Our pipetting robot takes plates and tip boxes with a 127.76 × 85.48 mm footprint and a flange 2.41 mm high. Sprung pins push each one against fixed stops, and these stops decide where 48 tips meet their wells, within ± 0.3 mm.

Please design the stop for the 85.48 mm edge. Take its contact face as the datum. It stands on the same level as the ware, on aluminium. Up to two pins push the ware against it, 10 N each, so 20 N in all.

Behind the contact face there are 14 mm of room; beyond that a neighbouring pin moves. Users lower the ware by hand from above, without looking closely, and wipe the deck with 70% ethanol.

Each machine has four of these stops, so 800 a year.

A straight bar does this job: 80 × 12 × 8 mm, milled from aluminium. At 80 mm it backs nearly the whole 85.48 mm edge, so the ware is squared as well as stopped.

The flange touches only the lowest 2.4 mm. The bar goes on 5.6 mm above it, and a 1 mm chamfer round its top leads a badly aimed plate in.

Two M4 countersunk screws, 50 mm apart, hold it. Their cones centre the bar on its threads, where a cap screw in a 4.5 mm clearance hole would let it shift by 0.25 mm. The heads also lie flush, out of the way of ware and cloth.

The heads set the width: a 9 mm countersink and two 1 mm chamfers leave 0.5 mm of flat on each side. That is 12 mm, inside the 14 mm available.

CAD program (FreeCAD, mm):

```python
"""Short bar. The origin is the middle of its underside; either long side, at y = 6 or y = -6, can be the contact face."""

import FreeCAD as App
import Part
from FreeCAD import Vector

UP = Vector(0, 0, 1)
CLEAR = {2: 2.4, 2.5: 2.9, 3: 3.4, 4: 4.5, 5: 5.5}


def grid(xs, ys, zs):
    return [Vector(x, y, z) for x in xs for y in ys for z in zs]


def both(size, middle=0):
    return middle - size, middle + size


BAR_W = 12
BAR_H = 8
BAR_CHAMFER = 1
BAR_END = 15
SHORT_BAR = 80


def holes(shape, points, d, depth, face=UP):
    """Holes sunk from points on a face that looks the given way."""
    for p in points:
        shape = shape.cut(Part.makeCylinder(d / 2, depth, p, face * -1))
    return shape


def coned(shape, points, d):
    for p in points:
        shape = shape.cut(Part.makeCone(d / 2, 0, d / 2, p, UP * -1))
    return shape


def countersunk(shape, points, size, depth):
    shape = holes(shape, points, CLEAR[size], depth)
    return coned(shape, points, 2.24 * size)


length = SHORT_BAR

bar = Part.makeBox(length, BAR_W, BAR_H, Vector(-length / 2, -BAR_W / 2, 0))
corners = [e for e in bar.Edges if abs(e.CenterOfMass.z - BAR_H / 2) < 0.01]
bar = bar.makeFillet(3, corners)
top = [e for e in bar.Edges if e.CenterOfMass.z > BAR_H - 0.01]
bar = bar.makeChamfer(BAR_CHAMFER, top)  # leads the ware in
bar = countersunk(bar, grid(both(length / 2 - BAR_END), [0], [BAR_H]), 4, BAR_H)

result = bar.removeSplitter()
Part.show(result)
```
